Design the arm that carries one motor of a quadcopter. There are four per craft, 4,000 a year, and one spare should fit any corner.

Take the motor axis as origin, with x pointing outward along the arm.
- **Motor:** 22.5 mm bell; four M2 threads, 2.4 deep, on a 12 mm circle at 45 degrees to x; screws 5 mm long from below. A 4 mm clip and the shaft's end sit at its centre.
- **Clamp:** plates above and below from x = -53 inward, with M2 screws at (-57, 0) and (-69.5, -1.6).
- **Neighbours:** the next arm's root meets this one on the craft's centre plane. The arms lie at 39 degrees to the cross axis, the motor 63 mm out and 56 mm along. A battery strap needs 6.5 mm free on either side of the cross axis. Beside each front arm a press nut's head, 4.2 mm wide and 1 mm high, hangs from the upper plate at (-57.8, 8.5).
- **Cover:** a snap-on cover must not slide along the arm.

Thrust is 4.5 N upward. Learners will crash it.

One spare for every corner means a flat piece that works either way up, so there are no countersinks or steps. It is routed from 3 mm glass-fibre epoxy sheet with the fibres along x. That thickness leaves 2 mm of a 5 mm screw in the motor's 2.4 mm foot.

The shank is 9.2 mm wide. At the outer screw hole 7.1 mm remains, and 4.5 x 57 = 257 N·mm gives 24 MPa. In phenolic laminate, about 19 N at the motor would break it. That is only nine times the weight of the craft, 210 g with its battery and phenolic arms, and a learner's ordinary tumble can exceed it: phenolic is too weak here. At about 400 MPa, glass-fibre epoxy bears 400 x 7.1 x 3² / 6 / 57 = 75 N, four times as much. It adds 1.5 g per arm, which brings the craft to 216 g, and 75 N is 35 times that weight; the worst crashes will still call for the spare.

Carbon-fibre epoxy would bear about 93 N, but it conducts. The receiver's antenna crosses under one rear arm, less than 3 mm below it, and carbon so close to its middle could detune it. Glass avoids that risk for a fifth less strength. As one spare fits any corner, all four arms are glass.

The motor pad is 23.6 mm across and reaches 12.8 mm past the axis, so at the tip it takes knocks before the bell does. A 5 mm centre hole clears shaft and clip. Clamp holes are 2.1 mm, close enough to locate the arm. The root butts against its neighbour with 0.1 mm between them and stops 6.5 mm short of the cross axis for the strap. Its far edge, 24 mm from that axis, passes the press nut with 0.15 mm to spare.

Two round notches, 0.6 mm deep at x = -20, hold the cover where bending is low.

The part in build123d (millimetres):

```python
"""Arm. About the motor's axis; x runs along the arm, and so do the fibres. Its root butts against its neighbour's."""

from math import cos, radians, sin, tan
from build123d import *

M2_CLEAR, M2_CLOSE = 2.2, 2.1
MOTOR_X, MOTOR_Y = 63, 56
CORNERS = [(-1, -1), (1, -1), (1, 1), (-1, 1)]
ARM_ANGLE = 39
ARM_T, ARM_W = 3, 9.2  # glass-fibre epoxy sheet; carbon could detune the antenna that crosses under one arm
ARM_PAD = [(-10.3, ARM_W / 2, 10), (-1, 12.4, 3), (12.8, 5.1, 2.5)]  # along, across and radius of each corner, from the motor axis
ARM_SHAFT_HOLE = 5
NOTCH_AT, NOTCH_R, NOTCH_DEEP = -20, 2, 0.6  # for the cover's keys, near the motor, where the arm is bent least
NOTCHES = [(NOTCH_AT, side * (ARM_W / 2 + NOTCH_R - NOTCH_DEEP)) for side in (-1, 1)]
ROOT_GAP, ROOT_NEAR, ROOT_FAR, ROOT_BEVEL = 0.1, 6.5, 24, 7
OUTER_SCREW = -57  # along the arm
MOTOR_PCD = 12  # standard 12 mm motor foot
VIDEO_Y = 21
VIDEO_PATTERN = 20


def on_arm(along, across=0):
    """x and y of a point of the arm at +x, +y, measured from its motor axis."""
    c, s = cos(radians(ARM_ANGLE)), sin(radians(ARM_ANGLE))
    return MOTOR_X + along * c - across * s, MOTOR_Y + along * s + across * c


def off_arm(x, y):
    """How far along and across that arm a point lies."""
    return tuple(Vector(x - MOTOR_X, y - MOTOR_Y).rotate(Axis.Z, -ARM_ANGLE))[:2]


def arm_line_at(across, x=None, y=None):
    """Where a line along that arm reaches x, or y."""
    x0, y0 = on_arm(0, across)
    slope = tan(radians(ARM_ANGLE))
    return (x, y0 + (x - x0) * slope) if y is None else (x0 + (y - y0) / slope, y)


def four(x, y):
    return [(a * x, b * y) for a, b in CORNERS]


def rounded(corners):
    """A sketch through corners (x, y, radius)."""
    with BuildSketch(mode=Mode.PRIVATE) as outline:
        Polygon(*[(x, y) for x, y, _ in corners], align=None)
        for x, y, r in corners:
            if r:
                fillet(outline.vertices().sort_by_distance((x, y, 0))[0], r)
    return outline.sketch


INNER_SCREW = (VIDEO_PATTERN / 2, VIDEO_Y - VIDEO_PATTERN / 2)
FOOT_SCREWS = four(MOTOR_PCD / 2 * sin(radians(45)), MOTOR_PCD / 2 * sin(radians(45)))
ARM_ROOT = [
    (*arm_line_at(ARM_W / 2, y=ROOT_FAR), 3),
    (ROOT_BEVEL, ROOT_FAR, 2),
    (ROOT_GAP / 2, ROOT_FAR - ROOT_BEVEL, 2),
    (ROOT_GAP / 2, ROOT_NEAR, 1),
    (*arm_line_at(-ARM_W / 2, y=ROOT_NEAR), 2),
]
ARM_OUTLINE = [*[(*off_arm(x, y), r) for x, y, r in ARM_ROOT], *[(along, -across, r) for along, across, r in ARM_PAD], *reversed(ARM_PAD)]

with BuildPart() as arm:
    with BuildSketch():
        add(rounded(ARM_OUTLINE))
        with Locations(*NOTCHES):
            Circle(NOTCH_R, mode=Mode.SUBTRACT)
    extrude(amount=ARM_T)
    with Locations(off_arm(*INNER_SCREW), (OUTER_SCREW, 0)):
        Hole(M2_CLOSE / 2)
    with Locations(*FOOT_SCREWS):
        Hole(M2_CLEAR / 2)
    Hole(ARM_SHAFT_HOLE / 2)

result = arm.part
```
